- **What it does:** lets a watch's hour hand jump in whole hours when corrected, yet turn firmly with its gear in normal running.
- **Mounting:** pressed on the hour pipe's 2.21 mm seat, against a flange 5.0 across. The flange face is the datum. A 14-tooth pinion, 4.8 across, is pressed on next and rests on this part.
- **Hour gear:** 0.3 thick. It lies loose round the part, between flange and pinion, and needs about 0.05 of room on each side. Three pads, each 1.2 wide, guide it on a 4.24 mm circle.
- **Catch:** the gear has three sprung noses at 120 degrees with ends of 0.3 radius. Seated, their centres are 2.27 from the axis.
- **Load:** jumps at about 2 N mm, either way.
- **Number a year:** 50.

Whole hours mean twelve seats, and three noses at 120 degrees always find three of them together. The part is a disc with twelve V notches in its rim.

Each notch has a 90 degree angle and is 0.25 deep. A nose of 0.3 radius rests on both flanks and stays 0.12 off the bottom, so the hand has no shake. Both flanks slope alike, so it jumps equally both ways.

The rim is 4.2 across, a running fit in the gear's pads. A notch is 0.5 wide and the pads 1.2, so they ride across the notches.

The disc is 0.4 thick. That spaces the pinion from the flange and leaves the 0.3 gear 0.05 on each side.

The noses rub on the flanks at every correction, so I choose spring steel strip, laser-cut, with the bore cut small and reamed to 2.2 for the press. The seat is only 0.01 larger, and a drilled hole can come out wider than that.

The part in FreeCAD (millimetres):

```python
"""Hour star."""

import FreeCAD as App
import Part
from FreeCAD import Vector

HOUR_SEAT = 2.2
HOUR_STAR_R, HOUR_STAR_T, HOUR_NOTCH = 2.1, 0.4, 0.25

notch = Part.Face(
    Part.makePolygon(
        [
            Vector(HOUR_STAR_R + HOUR_NOTCH, 0, 0),
            Vector(HOUR_STAR_R, HOUR_NOTCH, 0),
            Vector(HOUR_STAR_R - HOUR_NOTCH, 0, 0),
            Vector(HOUR_STAR_R, -HOUR_NOTCH, 0),
            Vector(HOUR_STAR_R + HOUR_NOTCH, 0, 0),
        ]
    )
).extrude(Vector(0, 0, HOUR_STAR_T))
notches = [notch.rotated(Vector(0, 0, 0), Vector(0, 0, 1), 30 * i) for i in range(12)]

result = Part.makeCylinder(HOUR_STAR_R, HOUR_STAR_T)
result = result.cut(Part.makeCylinder(HOUR_SEAT / 2, HOUR_STAR_T))
result = result.cut(notches)

Part.show(result)
```
